This part closes the back of a servo motor and carries its rear bearing, holding brake and encoder. Measured forward from the centre of its rear face, the housing's 80.4 mm bore, 5 mm deep, begins at 35 mm, and the cover's equal bore runs rearward from 0; the bearing (32 x 9 mm) lies from 4 to 13 mm on a 1.5 mm wave washer, and the brake (73 mm across, 38 mm recess, three M3 threads on 68 mm) starts at 5 mm. Behind sits an encoder base with a 24.2 mm bore, three M2.5 screws on 50 mm and two 3 mm dowels on 48 mm; M4 screws run at (±38.5, ±24.5) and (±24.5, ±38.5), alternately into the housing and from the cover. The brake's plug enters the +X side at 26 mm, under an outlet cap that seals on a flat 42.4 mm from the axis; the cap stands on two 5.6 mm feet round M3 screws 38 mm apart. A 3 mm dowel stands 4 mm out of the housing at (38.5, -24.5), in line with a cover screw, and another places the brake on a 55 mm circle. Counted from +X toward +Y, the brake's threads start at 90 degrees and its dowel is at 150; the encoder's screws start at 60 and its dowels at 90. It takes 92 N from the bearing and 5 N m from the brake, keeps water out, and fits an 86 mm square; 20,000 a year.

Bearing, brake and encoder must share one axis, so their seats are turned on one casting. A boss 38 mm outside and 32 mm inside does two jobs: it holds the bearing and centres the brake around it, which saves length.

A356 is gravity die-cast and aged to T6. The screw lobes are 10 mm thick, and pressure die casting tends to leave gas pores in such sections, where threads and sealing faces are cut.

A spigot 4.5 mm long at each end enters its neighbour with 0.04 mm of play. Its groove leaves a 1.5 mm O-ring 1.2 mm of room, a 20% squeeze. Notches 5.5 mm deep sink the 4 mm heads of the housing screws below the rear face, so the cover can sit flat. The brake room narrows by 1.5 degrees toward its floor for the core, and a 5 mm wall separates brake and encoder.

The model, in CadQuery:

```python
"""Bracket. Its origin is the middle of its rear face, with Z forward; names in _Z count from the motor's flange face, 141 mm ahead of that."""

import math
import cadquery as cq

LEAD_IN = 0.5
EDGE_BREAK = 0.3
SLIP = 0.04  # on the diameter of a pilot
KEY_PRESS = 0.02
M25, M3, M4 = 2.5, 3, 4
PITCH = {M25: 0.45, M3: 0.5, M4: 0.7}
CLEAR = {M25: 2.9, M3: 3.4, M4: 4.5}
FRAME = 86
FLAT = 58
LOBE_R = 4.5
CHANNEL_R = 5
LOBE_X, LOBE_Y = FRAME / 2 - LOBE_R, FLAT / 2 - LOBE_R
BRACKET_SCREWS = [(LOBE_X, LOBE_Y), (-LOBE_Y, LOBE_X), (-LOBE_X, -LOBE_Y), (LOBE_Y, -LOBE_X)]
COVER_SCREWS = [(x, -y) for x, y in BRACKET_SCREWS]
LOBE_THREAD, LOBE_DRILL = 12.2, 13.5
CAST_STOCK = 1
CAST_R = 1.5
MOUNT_PCD = 100
HOUSING_L = 106
BOSS_DRAFT = 2
SPIGOT_D, SPIGOT_L = 80.4, 4.5
DOWEL_D = 3
DOWEL_HOLE_L = 4.5
DOWEL_DRILL = 2.8
DOWEL_DRILL_L = 6
DOWEL_AT, DOWEL_PLAY = COVER_SCREWS[0], 0.1
REAR_BEARING = (15, 32, 9, 20.4)  # 6002
REAR_BEARING_Z = -137
ORING_D = 78
ORING_GROOVE_W, ORING_AT = 2, 2.2
WAVE_WASHER = (25, 31.4, 0.3, 1.5)  # bore, outside, strip, fitted height
BRACKET_L = 35
BRACKET_DRAFT = 1.5
BRACKET_Z = -HOUSING_L - BRACKET_L
NOTCH_L, NOTCH_R = 5.5, 4
BRACKET_WALL = 5
BRACKET_ROOM_D, BRACKET_CORE_DRAFT = 75.6, 1.5
REAR_BOSS_D, REAR_BOSS_H = 38, 8
BRACKET_THROAT_D = 20  # passes the sleeve that presses the rear bearing's inner ring home
ENCODER_PILOT_D, ENCODER_PILOT_H = 24, 2
REAR_SEAT_FLOOR = REAR_BEARING_Z - WAVE_WASHER[3] - BRACKET_Z
YOKE_D = 73
YOKE_L = 24.5
YOKE_Z = BRACKET_Z + BRACKET_WALL
GROOVE_IN_D = 47
GROOVE_OUT_D = 63
SOCKET_SLOT_L = 6
BRAKE_PCD = 68
BRAKE_MOUNT_ANGLE = 90
BRAKE_DOWEL_ANGLE = 150
POLE_Z = YOKE_Z + YOKE_L
BASE_PCD = 50
BASE_SCREW_ANGLE = 60
HEAD_DOWEL_PCD = 48
HEAD_DOWEL_ANGLE = 30
ENCODER_CLOCK = 120
BRAKE_PAIR = ((5.3, 7, 5), (12.3, 5.2, 3.2), 8.3)
BRAKE_PLUG_Z = POLE_Z - SOCKET_SLOT_L + BRAKE_PAIR[0][2] / 2
EAR_REACH = 4
FOOT_SEAT_D, FOOT_SINK = 5.7, 0.7  # each foot drops into a spot face, which places the outlet over its threads
OUTLET_THREAD, OUTLET_DRILL = 5.3, 6  # blind
CAP_W = 30
CAP_SEAT_X = 42.4
BRAKE_SEAT_STOCK = 1.5  # cast on the bracket's far flat, so that it cleans up at its narrow end
WINDOW_W = 5
WINDOW_L = 12
CAP_SCREWS = [(0, side * (CAP_W / 2 + EAR_REACH)) for side in (1, -1)]


def polar(r, angle):
    return r * math.cos(math.radians(angle)), r * math.sin(math.radians(angle))


def circle_of(pcd, count, start=0):
    return [polar(pcd / 2, start + k * 360 / count) for k in range(count)]


def lean(length, draft):
    return length * math.tan(math.radians(draft))


def turned(corners):
    """A lathe outline (diameter, z), revolved about the shaft's axis."""
    points = [(d / 2, z) for d, z in corners]
    return cq.Workplane("XZ").polyline(points).close().revolve(360, (0, 0, 0), (0, 1, 0))


def turned_ring(bore, outside, z0, z1):
    return turned([(bore, z0), (outside, z0), (outside, z1), (bore, z1)])


def turned_bore(corners):
    return turned([(0, corners[0][1]), *corners, (0, corners[-1][1])])


def rims(part, *heights):
    """The circular edges about the shaft's axis at these heights."""
    return part.edges().filter(
        lambda edge: edge.geomType() == "CIRCLE" and any(abs(edge.Center().z - z) < 0.01 for z in heights)
    )


def stepped_hole(d, depth, drill_d, drill_depth):
    """A tapped or reamed blind hole, going down from z = 0."""
    point = drill_depth + lean(drill_d / 2, 20)
    return turned([(0, 0), (d, 0), (d, -depth), (drill_d, -depth), (drill_d, -drill_depth), (0, -point)])


def tapped_hole(d, depth, drill_depth):
    return stepped_hole(d, depth, d - PITCH[d], drill_depth)


def foot_seat():
    """The spot face for an outlet's foot, with the thread for its screw."""
    thread = tapped_hole(M3, OUTLET_THREAD, OUTLET_DRILL)
    return thread.union(turned_bore([(FOOT_SEAT_D + 2 * EDGE_BREAK, 0), (FOOT_SEAT_D, -EDGE_BREAK), (FOOT_SEAT_D, -FOOT_SINK)]))


def through_holes(points, d):
    return cq.Workplane("XY", origin=(0, 0, -SPIGOT_L)).pushPoints(points).circle(d / 2).extrude(BRACKET_L + 2 * SPIGOT_L)


def far_flat(x, z):
    """An outlet's seat: its Z points out of the motor and its X to the rear."""
    return cq.Plane(origin=(x, 0, z), xDir=(0, 0, -1), normal=(1, 0, 0))


def window(x, z, length):
    """The way for an inner plug through the far flat."""
    return cq.Workplane(far_flat(x, z)).slot2D(length, WINDOW_W, 90).extrude(-10)


def frame_section(far_stock=0):
    return (
        cq.Sketch()
        .push([(far_stock / 2, 0)])
        .rect(FRAME + far_stock, FLAT)
        .reset()
        .rect(FLAT, FRAME)
        .clean()
        .vertices("<X or >X or <Y or >Y")
        .fillet(LOBE_R)
        .reset()
        .vertices(cq.selectors.BoxSelector((-FLAT / 2 - 1, -FLAT / 2 - 1, -1), (FLAT / 2 + 1, FLAT / 2 + 1, 1)))
        .fillet(CHANNEL_R)
        .reset()
    )


def spigot_outline(face, way):
    tip = face + way * SPIGOT_L
    return [(SPIGOT_D - SLIP - 2 * LEAD_IN, tip), (SPIGOT_D - SLIP, tip - way * LEAD_IN), (SPIGOT_D - SLIP, face), (MOUNT_PCD + 4, face)]


REAR_BOSS_TOP = BRACKET_WALL + REAR_BOSS_H
REAR_SEAT = [(REAR_BEARING[1] + 2 * LEAD_IN, REAR_BOSS_TOP), (REAR_BEARING[1], REAR_BOSS_TOP - LEAD_IN), (REAR_BEARING[1], REAR_SEAT_FLOOR),
             (BRACKET_THROAT_D, REAR_SEAT_FLOOR), (BRACKET_THROAT_D, -ENCODER_PILOT_H - 1)]
BRAKE_SEAT_D = YOKE_D + 0.4
ENCODER_SEAT_D = BRAKE_PCD + 6
BRAKE_SCREWS = circle_of(BRAKE_PCD, 3, BRAKE_MOUNT_ANGLE)
BRAKE_DOWEL = polar((GROOVE_IN_D + GROOVE_OUT_D) / 4, BRAKE_DOWEL_ANGLE)
WALL_DOWELS = [BRAKE_DOWEL, *circle_of(HEAD_DOWEL_PCD, 2, ENCODER_CLOCK - HEAD_DOWEL_ANGLE)]
BASE_SCREWS = circle_of(BASE_PCD, 3, BASE_SCREW_ANGLE)


def bracket_casting():
    """Its origin is the middle of the rear face."""
    front, floor = BRACKET_L + SPIGOT_L, BRACKET_WALL + CAST_STOCK
    spigot_d = SPIGOT_D + 2 * CAST_STOCK
    outline = frame_section(BRAKE_SEAT_STOCK)
    rear = cq.Workplane("XY").placeSketch(outline).extrude(CAST_STOCK, taper=BOSS_DRAFT).mirror("XY")
    casting = (
        cq.Workplane("XY")
        .placeSketch(outline)
        .extrude(BRACKET_L + CAST_STOCK, taper=BRACKET_DRAFT)
        .union(rear)
        .union(turned_bore([(spigot_d, -SPIGOT_L), (spigot_d + CAST_STOCK, 0), (spigot_d + CAST_STOCK, BRACKET_L), (spigot_d, front)]))
    )
    # Brake room, bearing boss and encoder pilot
    boss_d, seat_d = REAR_BOSS_D + 2 * CAST_STOCK, REAR_BEARING[1] - 2 * CAST_STOCK
    throat_d, pilot_d = BRACKET_THROAT_D - 2 * CAST_STOCK, ENCODER_PILOT_D + 2 * CAST_STOCK
    core = turned_bore([
        (BRACKET_ROOM_D, front), (BRACKET_ROOM_D - 2 * lean(front - floor, BRACKET_CORE_DRAFT), floor),
        (boss_d + 2 * lean(REAR_BOSS_H, BOSS_DRAFT), floor), (boss_d, REAR_BOSS_TOP), (seat_d, REAR_BOSS_TOP),
        (seat_d - 2 * CAST_STOCK, REAR_SEAT_FLOOR + CAST_STOCK), (throat_d, REAR_SEAT_FLOOR + CAST_STOCK),
        (throat_d - CAST_STOCK, -ENCODER_PILOT_H), (pilot_d, -ENCODER_PILOT_H), (pilot_d + CAST_STOCK, -CAST_STOCK),
        (BRACKET_ROOM_D - CAST_STOCK, -CAST_STOCK), (BRACKET_ROOM_D, -SPIGOT_L)])
    core = rims(core, -CAST_STOCK, REAR_SEAT_FLOOR + CAST_STOCK, floor).fillet(CAST_R)
    return casting.cut(core)


screw_hole = tapped_hole(M4, LOBE_THREAD, LOBE_DRILL).rotate((0, 0, 0), (1, 0, 0), 180)  # goes up from the rear face
dowel_hole = stepped_hole(DOWEL_D + DOWEL_PLAY, DOWEL_HOLE_L, DOWEL_DRILL, DOWEL_DRILL_L)
outlet_hole, plug_way = foot_seat(), window(CAP_SEAT_X, BRAKE_PLUG_Z - BRACKET_Z, WINDOW_L)
boss_d = REAR_BOSS_D - SLIP

bracket = bracket_casting()
for face, way in ((0, -1), (BRACKET_L, 1)):
    outline = spigot_outline(face, way)
    bracket = bracket.cut(turned([*outline, (outline[-1][0], outline[0][1])]))
    groove = face + way * ORING_AT
    bracket = bracket.cut(turned_ring(ORING_D, FRAME, groove - ORING_GROOVE_W / 2, groove + ORING_GROOVE_W / 2))
bracket = bracket.cut(turned_bore(REAR_SEAT))

# Seats and pilots of the brake yoke and the encoder base
bracket = bracket.cut(turned([(boss_d - 2 * LEAD_IN, REAR_BOSS_TOP), (boss_d, REAR_BOSS_TOP - LEAD_IN), (boss_d, BRACKET_WALL),
                              (BRAKE_SEAT_D, BRACKET_WALL), (BRAKE_SEAT_D, REAR_BOSS_TOP)]))
bracket = bracket.cut(turned([(ENCODER_PILOT_D - 2 * EDGE_BREAK, -ENCODER_PILOT_H), (ENCODER_PILOT_D, EDGE_BREAK - ENCODER_PILOT_H),
                              (ENCODER_PILOT_D, 0), (ENCODER_SEAT_D, 0), (ENCODER_SEAT_D, -ENCODER_PILOT_H)]))

# Open notches for the heads of the bracket screws
notch = (
    cq.Workplane("XY")
    .box(4 * NOTCH_R, 4 * NOTCH_R, NOTCH_L, centered=False)
    .edges("|Z")
    .fillet(NOTCH_R)
    .translate((LOBE_X - NOTCH_R, LOBE_Y - NOTCH_R, 0))
)
for k in range(4):
    bracket = bracket.cut(notch.rotate((0, 0, 0), (0, 0, 1), 90 * k))

bracket = bracket.cut(through_holes(BRACKET_SCREWS, CLEAR[M4]))
for x, y in COVER_SCREWS:
    bracket = bracket.cut(screw_hole.translate((x, y, 0)))
bracket = bracket.cut(dowel_hole.translate((*DOWEL_AT, BRACKET_L)))
bracket = bracket.cut(through_holes(BRAKE_SCREWS, CLEAR[M3]))
bracket = bracket.cut(through_holes(BASE_SCREWS, M25))
bracket = bracket.cut(through_holes(WALL_DOWELS, DOWEL_D - KEY_PRESS))

# Seat of the brake lead's cap, with its window and threads
seat = far_flat(CAP_SEAT_X, BRAKE_PLUG_Z - BRACKET_Z)
bracket = bracket.cut(
    cq.Workplane("XY").box(FRAME, 2 * FRAME, 2 * FRAME, centered=(False, True, True)).translate((CAP_SEAT_X, 0, 0))
)
bracket = bracket.cut(plug_way)
bracket = bracket.cut(cq.Workplane(seat).pushPoints(CAP_SCREWS).eachpoint(lambda loc: outlet_hole.val().moved(loc)))

result = bracket
```
